When the operator pushes the lifting column behind a bath, a sprung ball on the column should drop into this part and hold it there until it is pushed on with roughly 50 N.

The datum is the slot line in the underside of the rack's upper beam. The part screws against a 52 x 30 mm pad centred on that line, with its face 15 mm below the beam and two M6 screws 26 mm apart along the beam. The ball runs parallel to the beam, 51 mm behind the slot line. It is 8 mm across, pushes upward with 35 N and can sink 2.5 mm. Its centre at rest is 25.2 mm below the beam, and its housing reaches up to 24.2 mm below. A plate moves past 65 mm behind the line; the shoes on its front reach forward to 33 mm behind the line and down to 11.5 mm below the beam. Damp air; 60 a year.

The ball arrives from either side, so the part is symmetrical: a ramp at each end and a notch between. The 30 degree ramps are 3 mm high and press the ball down. Its top stands 1.8 mm above the flat, so it sinks 1.8 of its 2.5 mm.

The notch is a 90 degree V, 3.5 mm deep. Its 45 degree flanks turn 35 N of spring into 35 N of holding force, or about 47 N with friction of 0.15. A 2 mm slot along the root leaves room for the chamfer mill's blunt tip.

At 8 mm thick, the part clears the ball's housing by 1.2 mm. It is 76 mm long across the beam, from the pad's front edge to 10 mm past the ball's line, and stays 4 mm off the moving plate. The plate's shoes pass 3.5 mm above it, so its upper face stays flat.

It is sawn from 420 stainless flat bar, milled, and hardened to 50 HRC, because the ball rubs the same line at every pass.

The part in CadQuery (millimetres):

```python
"""Catch."""

import math
import cadquery as cq

SIDES = (-1, 1)
CLEAR = {3: 3.4, 4: 4.5, 5: 5.5, 6: 6.6, 8: 9, 10: 11}
CATCH = (52, 76, 8)
CATCH_Y = 23
CATCH_SCREW_X = 13
NOTCH_DEPTH, NOTCH_RELIEF, CATCH_RAMP, CATCH_RAMP_ANGLE = 3.5, (2, 3.8), 3, 30


def make_catch():
    """Origin on the pad's face, 15 mm under the beam's slot line; z points down, and the ball runs on the -y side, behind the line."""
    w, length, t = CATCH
    run = CATCH_RAMP / math.tan(math.radians(CATCH_RAMP_ANGLE))
    end = length / 2 - CATCH_Y
    relief = (
        cq.Workplane("XZ", origin=(0, end, t))
        .slot2D(2 * NOTCH_RELIEF[1], NOTCH_RELIEF[0], 90)
        .extrude(length)
    )
    return (
        cq.Workplane("XZ", origin=(0, end, 0))
        .polyline([(-w / 2, 0), (w / 2, 0), (w / 2, t - CATCH_RAMP), (w / 2 - run, t), (NOTCH_DEPTH, t), (0, t - NOTCH_DEPTH), (-NOTCH_DEPTH, t),
                   (run - w / 2, t), (-w / 2, t - CATCH_RAMP)])
        .close()
        .extrude(length)
        .cut(relief)
        .copyWorkplane(cq.Workplane("XY", origin=(0, 0, t)))
        .pushPoints([(s * CATCH_SCREW_X, 0) for s in SIDES])
        .hole(CLEAR[6])
    )


result = make_catch()
```
